Inside a drone's thin plastic wing, a block has to hold the nut plate for one of the clamps that carry the rotor boom.

Datum: midway between the clamp's two bolts, at the underside of the nut plate; x across, y aft, z up.
- Nut plate: aluminium, 39 along x, 12 × 6, tapped M4 at x ±15. It must not turn, and cannot be reached once the wing is closed.
- Metal sleeves, 8 across, come up round both bolts and end at z 0. They take the bolts' tension.
- A plastic pylon is bonded under the lower skin, and the clamp bears on its underside.
- Two ribs stand to either side, with faces at x ±20.
- The skins' inner faces are about 3.5 below and 24 above the datum, sloping with the wing.
- Load: 170 N up or down, when one rotor runs at full power.
- 120 a year, in sun and damp.

Since the sleeves take the bolt tension, this block only has to hold the nut plate and pass 170 N to ribs and skins. Nylon powder printing gives it the skins' slope above and below without a tool.

It fills the space between the ribs at 39.7 wide, with 0.15 each side for adhesive, and is 20 long. A tunnel of 12.6 × 6.6 runs right through it. The nut plate slides in from the end, cannot turn, and is shut in by the ribs. It rests on about 340 mm² of floor, so 170 N down gives some 0.5 MPa. An upward load does not hang on the plate, which has 0.6 of play above it: the clamp pushes on the pylon, and the pylon on skin and block from below.

Round the sleeves I leave slots that open to the sides. A closed hole would leave a wall of only 0.75 mm there.

From 10 mm above the datum the middle is cut away. Two cheeks, 8 wide, still reach the upper skin and tie it in, at less weight.

The part in build123d (millimetres):

```python
"""Left rear hardpoint, drawn at its place in the aircraft: the datum lies at x 430, y 640, z 167."""

import math
from bisect import bisect
from collections import namedtuple
from functools import cache
from build123d import *

Row = namedtuple("Row", "x lead trail parting crown belly above below full washout reflex", defaults=(0, 0))
SEAM_X = 205
TIP_X = 1015
BODY_ROWS = [
    Row(0, 10, 735, 154, 241, 97, 16, 31, 2.4),
    Row(20, 22, 735, 154, 240, 98, 13, 25, 2.3),
    Row(45, 62, 735, 155, 237, 101, 4, 8, 1.9),
    Row(80, 135, 735, 159, 231, 110, 1.4, 1.4, 1.2),
    Row(120, 222, 712, 165, 221, 125, 1.3, 1.3, 0.7),
    Row(160, 298, 684, 170, 210, 138, 1.2, 1.2, 0.3),
    Row(SEAM_X, 343, 678, 173, 200, 147, 1.1, 1.1, 0),
]
TIP_ROW = Row(TIP_X, 670, 850, 180, 191, 168, 1.1, 1.1, 0, 9, 6)  # the chord, and the washout and reflex that trim the wing
UP, DOWN = 1, -1
SKIN = 1
BOND = 0.15
PLAY = 0.2
LINING = SKIN + BOND  # depth of all that is bonded under a skin
M4_CLEAR = 4.5
TUBE_Z = 173.5
MAIN_TUBE_Y = 502
MAIN_TUBE = 25
REAR_TUBE = 12
SLEEVE_WALL = 1
SLEEVE_PLAY = 0.2
MAIN_SLEEVE, REAR_SLEEVE = (d + SLEEVE_PLAY + 2 * SLEEVE_WALL for d in (MAIN_TUBE, REAR_TUBE))
BOOM_X = 430
CLAMP_Y = (476, 640)
CLAMP_WIDTH = 40
BOLT_X = 15
HARDPOINT, NUT_PLATE, NUT_PLATE_Z, HARDPOINT_CHEEK = 20, (39, 12, 6), 167, 8
BOLT_SLEEVE = 8
RIB_RIM = 7
ON_FLOOR = (Align.CENTER, Align.CENTER, Align.MIN)


def faired(rows, x, first=None, last=None):
    """The row at x, on fair curves through the given rows that never overshoot them."""
    rates = [[(v - u) / (b[0] - a[0]) for u, v in zip(a, b)] for a, b in zip(rows, rows[1:])]
    between = [[2 * p * q / (p + q) if p * q > 0 else 0 for p, q in zip(a, b)] for a, b in zip(rates, rates[1:])]
    slopes = [first or rates[0], *between, last or rates[-1]]
    k = min(bisect([r[0] for r in rows], x), len(rows) - 1) - 1
    h = rows[k + 1][0] - rows[k][0]
    t = (x - rows[k][0]) / h
    return [(1 + 2 * t) * (1 - t) ** 2 * a + t * (1 - t) ** 2 * h * p + t * t * (3 - 2 * t) * b + t * t * (t - 1) * h * q
            for a, b, p, q in zip(rows[k], rows[k + 1], slopes[k], slopes[k + 1])]


@cache
def row(x):
    """The body is level at its middle and blends into the straight taper of the wing."""
    root = BODY_ROWS[-1]
    taper = [(b - a) / (TIP_X - SEAM_X) for a, b in zip(root, TIP_ROW)]
    if abs(x) >= SEAM_X:
        return Row(*(a + s * (abs(x) - SEAM_X) for a, s in zip(root, taper)))
    return Row(*faired(BODY_ROWS, abs(x), [1] + [0] * (len(root) - 1), taper))


def aerofoil(w, depth, edge, full=0):
    """Half thickness at w, the root of the share of the chord."""
    def swell(v):
        return v * (1 - v * v) * (1 + full * v * v)
    crest = math.sqrt(2 / (3 * (1 - full) + math.sqrt(9 * (1 - full) ** 2 + 20 * full)))
    return (depth - edge * crest ** 4) * swell(w) / swell(crest) + edge * w ** 4


def rise(r, w):
    """How far the section's middle line lies above its leading edge."""
    return r.washout * w ** 2 + r.reflex * w ** 8


def outside(x, w, side):
    r = row(x)
    depth, edge = (r.crown - r.parting, r.above) if side == UP else (r.parting - r.belly, r.below)
    return r.lead + (r.trail - r.lead) * w * w, r.parting + rise(r, w) + side * aerofoil(w, depth, edge, r.full)


def under(x, w, side, depth):
    """y and z of the surface that lies depth under the outside."""
    y, z = outside(x, w, side)
    wy, wz = (b - a for a, b in zip(outside(x, w - 0.0001, side), outside(x, w + 0.0001, side)))
    xy, xz = ((b - a) / 0.02 for a, b in zip(outside(x - 0.01, w, side), outside(x + 0.01, w, side)))
    ny, nz = side * wz / math.hypot(wy, wz), -side * wy / math.hypot(wy, wz)
    reach = depth * math.hypot(1, xy * ny + xz * nz)
    return y + reach * ny, z + reach * nz


def solve(short, a, b):
    """Where short() stops being true, between a and b."""
    for _ in range(26):
        middle = (a + b) / 2
        a, b = (middle, b) if short(middle) else (a, middle)
    return middle


def station(x, y, side, depth=0):
    return solve(lambda w: under(x, w, side, depth)[0] < y, 0, 1.1)


def steps(a, b, count):
    return [a + (b - a) * i / count for i in range(count + 1)]


def spline(points):
    return Edge.make_spline([Vector(p) for p in points], parameters=list(range(len(points))))


def contour(x, side, depth, front=None, back=None):
    """The section's curve at x, from the leading edge or y = front to the trailing edge or y = back."""
    a, b = station(x, front, side, depth) if front else 0, station(x, back or row(x).trail, side, depth)
    return spline([(x, *under(x, w, side, depth)) for w in steps(a, b, 20)])


def band(a, b):
    return Wire([a, Edge.make_line(a @ 1, b @ 1), b, Edge.make_line(b @ 0, a @ 0)])


def lofted(sections):
    return Solid.make_loft(sections, ruled=len(sections) == 2)


ACROSS = Location(Plane.YZ)  # stands a flat piece up across the span


def core_between(x0, x1, depth, front, back):
    """What lies inside, depth under both surfaces, between y = front(x) and y = back(x)."""
    return lofted([band(*(contour(x, side, depth, front(x), back(x)) for side in (UP, DOWN))) for x in steps(x0, x1, 4)])


y = CLAMP_Y[1]
sleeved = False

half, back = CLAMP_WIDTH / 2 - BOND, MAIN_TUBE_Y + MAIN_SLEEVE / 2 + RIB_RIM if sleeved else y + HARDPOINT / 2
with BuildPart() as part:
    add(core_between(BOOM_X - half, BOOM_X + half, LINING, lambda x: y - HARDPOINT / 2, lambda x: back))
    with Locations((BOOM_X, y, NUT_PLATE_Z)):
        Box(CLAMP_WIDTH, NUT_PLATE[1] + 3 * PLAY, NUT_PLATE[2] + 3 * PLAY, align=ON_FLOOR, mode=Mode.SUBTRACT)
        with GridLocations(2 * BOLT_X, 0, 2, 1):
            Cylinder(M4_CLEAR / 2, 5 * NUT_PLATE[2], mode=Mode.SUBTRACT)
    with BuildSketch(Plane.XY.offset(NUT_PLATE_Z + 1)):
        with Locations([(BOOM_X + s * CLAMP_WIDTH / 2, y) for s in (-1, 1)]):
            SlotCenterToCenter(CLAMP_WIDTH - 2 * BOLT_X, BOLT_SLEEVE + PLAY)
    extrude(amount=-HARDPOINT, mode=Mode.SUBTRACT)
    with Locations((BOOM_X, y, NUT_PLATE_Z + NUT_PLATE[2] + 4)):
        Box(2 * (half - HARDPOINT_CHEEK), 2 * HARDPOINT, 50, align=ON_FLOOR, mode=Mode.SUBTRACT)
    if sleeved:
        with Locations((BOOM_X, y + HARDPOINT / 2, TUBE_Z)):
            Box(2 * (half - HARDPOINT_CHEEK), 100, 100, align=(Align.CENTER, Align.MIN, Align.CENTER), mode=Mode.SUBTRACT)
        with Locations(Pos(BOOM_X, MAIN_TUBE_Y, TUBE_Z) * ACROSS):
            Cylinder(MAIN_SLEEVE / 2 + BOND, CLAMP_WIDTH, mode=Mode.SUBTRACT)

result = part.part
```
